An automatic truck charges at a dock whose sprung contacts press on two copper plates in its side, and this part holds the plates, insulates them from the steel wall behind and from each other, and fills the opening in the cover. The plates are 136 x 28 x 8 mm with 10 mm corners, lie one above the other 42 mm apart, carry 120 A at 29 V and each have an M8 stud that stands 47 mm out of the middle of the back. The wall is 8 mm thick and has a 44 x 76 mm window for the studs and two M6 clearance holes 110 mm apart at mid-height; the cover's outer face is 36 mm from the wall, and 300 trucks a year are built.

The block is of glass-mat polyester GPO-3, which insulates, is rated V-0 (UL 94) and doesn't melt. Acetal mills more cleanly, but it burns on once it is lit (UL 94 HB), and the truck charges with nobody by. A dirty contact of 10 milliohms gives off 144 W at 120 A, and can heat its plate past 165 °C, where acetal melts. Lasting heat of that kind ages GPO-3 too, so a block that has browned round a plate is replaced.

At 300 a year, a block milled from plate in two set-ups, with carbide cutters and dust extraction, needs no mould.

It is 37 mm deep, so its face stands 1 mm proud of the cover and the dock's contacts meet the plates first. Each plate drops into a pocket 8 mm deep with 0.2 mm of play all round, and ends flush. The pocket, not the stud, keeps it from turning.

A wall of 13.6 mm stands between the pockets, and nearly 10 mm remains outside them. That sets the outline at 156 x 90 mm, with 18 mm corners.

The studs pass through 9 mm holes and are tightened by nuts at the back, inside the wall's window. The M6 threads that hold the block are blind and enter from behind, between the pockets. At 18 mm deep with their drill, they leave no metal at the front that could bridge the plates.

The part in CadQuery (millimetres):

```python
"""Contact block, milled from glass-mat polyester GPO-3 (UL 94 V-0)."""

import cadquery as cq

CONTACT_W = 156
CONTACT_H = 90
CONTACT_R = 18
CONTACT_PITCH = 42
CONTACT_DEPTH = 37
BRUSH_W = 136
BRUSH_H = 28
BRUSH_T = 8
BRUSH_R = 10
CONTACT_SCREW_SPAN = 110
PITCH = {3: 0.5, 4: 0.7, 5: 0.8, 6: 1, 8: 1.25, 10: 1.5, 12: 1.75, 16: 2}
CLEARANCE = {3: 3.4, 4: 4.5, 5: 5.5, 6: 6.6, 8: 9, 10: 11, 12: 13.5, 16: 17.5}


def tapped_blind(body, m, depth):
    """A thread with the tap drill three pitches deeper."""
    for d, deep in ((m, depth), (m - PITCH[m], depth + 3 * PITCH[m])):
        body = (
            body.faces("<Z")
            .workplane(origin=(0, 0, 0))
            .rarray(CONTACT_SCREW_SPAN, 1, 2, 1)
            .hole(d, deep)
        )
    return body


brushes = (
    cq.Workplane("XY", origin=(0, 0, CONTACT_DEPTH - BRUSH_T))
    .rarray(1, CONTACT_PITCH, 1, 2)
    .box(BRUSH_W + 0.4, BRUSH_H + 0.4, BRUSH_T, centered=(True, True, False))
    .edges("|Z")
    .fillet(BRUSH_R + 0.2)
)

part = (
    cq.Workplane("XY")
    .box(CONTACT_W, CONTACT_H, CONTACT_DEPTH, centered=(True, True, False))
    .edges("|Z")
    .fillet(CONTACT_R)
    .cut(brushes)
    .faces(">Z")
    .workplane(origin=(0, 0, 0))
    .rarray(1, CONTACT_PITCH, 1, 2)
    .hole(CLEARANCE[8])
)

result = tapped_blind(part, 6, 15)
```
